Four of these hold a 5 kg power unit on a cabinet plate; 20,000 a year.

- Datum: the corner where the unit's upright side meets the plate, at the foot's middle.
- To the unit: two M5 screws, 19 mm apart, 14 mm above the plate. The side is flat to 22 mm above the plate.
- To the plate: two M5 screws with 10 mm washers, 19 mm apart, 18 mm out from the side.
- The unit's underside hangs 1 mm above the plate.
- Room: 32 mm out from the side.
- Load: the unit's weight. In a cable pull test, one foot may be pulled up with about 390 N.
- Dry indoor air.

An angle bent from 2 mm DC01 sheet carries the unit and bears the pull test. At 20,000 a year it is blanked, bent and pierced in press tools, then nickel plated.

The flanges are 30 mm wide, 23.5 mm out and 20 mm up, which leaves about 3 mm of metal round the 5.3 mm holes. The inner bend radius equals the thickness, and all holes lie well clear of the bend. A gusset pressed across the bend stiffens the corner.

The pull test sets the thickness. In 1.2 mm sheet, 10.6 mm of flange would be free between washer and bend: 390 × 10.6 / 2 over a section modulus of 7.2 mm³ gives about 290 MPa. Soft steel yields below that, and the gusset supports only the middle. Such a foot would carry the weight easily but bend in the test. A clamp for the cables would relieve the feet in service but not in the test, so the sheet is 2 mm thick. With an inner bend radius of 2 mm, 9 mm of flange is free, and 390 × 9 / 2 over 20 mm³ gives about 88 MPa, which even the softest DC01 bears, as it yields at 140 MPa or more.

The screws to the unit are M5 × 10, into 4 mm nuts behind a 2 mm slot lip. Over a plain and a spring washer they would end 0.2 mm short of the nut's far face. The unit's designer is therefore asked to leave out the 1 mm plain washer here: 10 less 1.2 for the spring washer, 2 for the foot and 2 for the lip leaves 4.8 mm for the nut.

The model, in build123d:

```python
"""Foot."""

from math import sqrt
from build123d import *

LIFT = 1
FOOT_SLOT_Z = 13
FOOT_W, FOOT_H, FOOT_OUT, FOOT_T, FOOT_R, FOOT_CORNER = 30, 20, 23.5, 2, 2, 3.5
FOOT_PITCH = 19
FOOT_HOLE = 5.3
FOOT_HOLE_OUT = 18
GUSSET = 6


def foot_form(inset, size):
    """All that lies in the foot's angle, from inset under its outer faces; the gusset is pressed across the bend."""
    with BuildPart() as p:
        with BuildSketch(Plane.YZ) as s:
            with Locations((-inset, inset)):
                Rectangle(size - inset, size - inset, align=(Align.MAX, Align.MIN))
            fillet(s.vertices().sort_by_distance((0, 0))[0], FOOT_R + FOOT_T - inset)
        extrude(amount=size, both=True)
        with BuildSketch(Plane((0, 0, 0), x_dir=(0, -1, 1), z_dir=(0, 1, 1))):
            with Locations((GUSSET - FOOT_T - 10 / sqrt(2), 0)):
                RectangleRounded(10 + 2 * inset, 10 + 2 * inset, 0.6 + inset, rotation=45)
        extrude(amount=10, both=True, mode=Mode.SUBTRACT)
    return p.part


with BuildPart() as p:
    add(foot_form(0, FOOT_W))
    add(foot_form(FOOT_T, FOOT_W), mode=Mode.SUBTRACT)
    for plane, reach, hole in ((Plane.XY, FOOT_OUT, -FOOT_HOLE_OUT), (Plane.XZ, FOOT_H, LIFT + FOOT_SLOT_Z)):
        with BuildSketch(plane):
            RectangleRounded(FOOT_W, 2 * reach, FOOT_CORNER)
            with Locations((0, hole)), GridLocations(FOOT_PITCH, 0, 2, 1):
                Circle(FOOT_HOLE / 2, mode=Mode.SUBTRACT)
        extrude(amount=FOOT_W, both=True, mode=Mode.INTERSECT)

result = p.part
```
